This shelf holds a forward-looking camera between the two legs of a survey boat's aluminium mast.

Datum: midway between the legs' axes, level with the shelf's top; x forward, y sideways.

- Legs: 18 mm tubes at y = ±83.9, leaning 3 degrees inward going up. The shelf joins them for good.
- Camera bracket: base 43 mm wide and 24 mm long, centred at x = 41, held by two M4 screws at y = ±8. Nuts go on from below.
- Nothing may stand above the shelf's top near the bracket.
- Behind the shelf a round beacon rises past it, centred at x = -43. It is 78 mm across at this height, so it reaches x = -4.
- Someone may lean on the camera with 100 N, about 56 mm ahead of the legs' axes.
- Outdoors, in rain and spray.
- 30 a year.

The camera hangs ahead of the legs, so the shelf is a cantilever, and a flat plate would droop. I bend both ends of a 2 mm sheet down into gussets that lie against the insides of the legs. They fall at 87 degrees, not 90, to match the legs' lean, so the weld gap stays closed.

Leaning on the camera gives 100 N x 56 mm = 5.6 N m, shared by two gussets. At the legs each is about 22 mm deep with its bend, which gives some 17 MPa. Forward the load fades, so the gussets taper from 18 to 7 mm below the bend.

The flat sheet between the gussets works harder. Each edge of the bracket's base presses on it with 50 N, 55 mm from the nearer gusset, which makes 2.75 N m. If only the 29 mm from the bracket's rear edge forward carry that, the stress is some 140 MPa. 5052-H32 yields at 160 MPa or more this far from the welds, so the sheet holds, but it has little to spare and must not be thinner.

The sheet runs from 2 mm behind the legs' axes to 58 mm ahead, which carries the whole bracket. 5052-H32 bends at a radius of its own thickness without cracking, and it welds well. Laser cutting puts in the two 4.5 mm holes.

The model, in CadQuery:

```python
"""Lower camera shelf.

Here x = 0 lies 60 mm behind the legs' axes, and z = 0 on the sheet's underside, 2 mm below the shelf's top.
"""

import math
import cadquery as cq


def cos(degrees):
    return math.cos(math.radians(degrees))


def tan(degrees):
    return math.tan(math.radians(degrees))


DECK_Z = 359
CLEAR = {3: 3.4, 3.5: 3.9, 4: 4.5, 4.2: 4.6, 5: 5.5, 6: 6.6}   # clearance holes by screw
MAST_Y = 100
MAST_LEAN = 3
LEG_D = 18
LEG_SOCKET = 24
FOOT = (52, 30, 32)
LEG_Z = DECK_Z + FOOT[2] - LEG_SOCKET
YOKE_X = 101
YOKE_SCREWS = [(YOKE_X, y) for y in (-8, 8)]
SHELF_T = 2


def leg_y(z):
    return MAST_Y - (z - LEG_Z) * tan(MAST_LEAN)


def channel(t, half, angle, flange, corner=2):
    """A sheet bent twice about x at a radius of its thickness. The web lies on z = 0, flat to y = half; the flanges rise by angle (fall, if negative).

    flange: its outline as (x, height past the bend), from aft root to fore root.
    """
    x0, x1, way = flange[0][0], flange[-1][0], 1 if angle > 0 else -1
    hinge_z = t / 2 + way * 1.5 * t
    web = (
        cq.Workplane("XY")
        .box(x1 - x0, 2 * half, t, centered=(False, True, False))
        .translate((x0, 0, 0))
    )
    bend = (
        cq.Workplane("XZ", origin=(0, half, 0))
        .moveTo(x0, 0)
        .lineTo(x1, 0)
        .lineTo(x1, t)
        .lineTo(x0, t)
        .close()
        .revolve(abs(angle), (0, hinge_z), (way, hinge_z))
    )
    wing = (
        cq.Workplane("XY", origin=(0, half, 0))
        .polyline(flange)
        .close()
        .extrude(t)
        .edges("|Z")
        .filter(lambda e: e.Center().y > half + 0.01)
        .fillet(corner)
        .rotate((0, half, hinge_z), (way, half, hinge_z), abs(angle))
    )
    side = bend.union(wing)
    return web.union(side).union(side.mirror("XZ"))


# The gussets lie against the legs
top, x0, x1, aft, fore = 675, 58, 118, 18, 7
half = leg_y(top - 2 * SHELF_T) - (2 * SHELF_T + LEG_D / 2) / cos(MAST_LEAN)
flange = [(x0, 0), (x0, aft), (x1, fore), (x1, 0)]

result = (
    channel(SHELF_T, half, MAST_LEAN - 90, flange)
    .faces(">Z")
    .workplane(origin=(0, 0, SHELF_T))
    .pushPoints(YOKE_SCREWS)
    .hole(CLEAR[4])
)
```
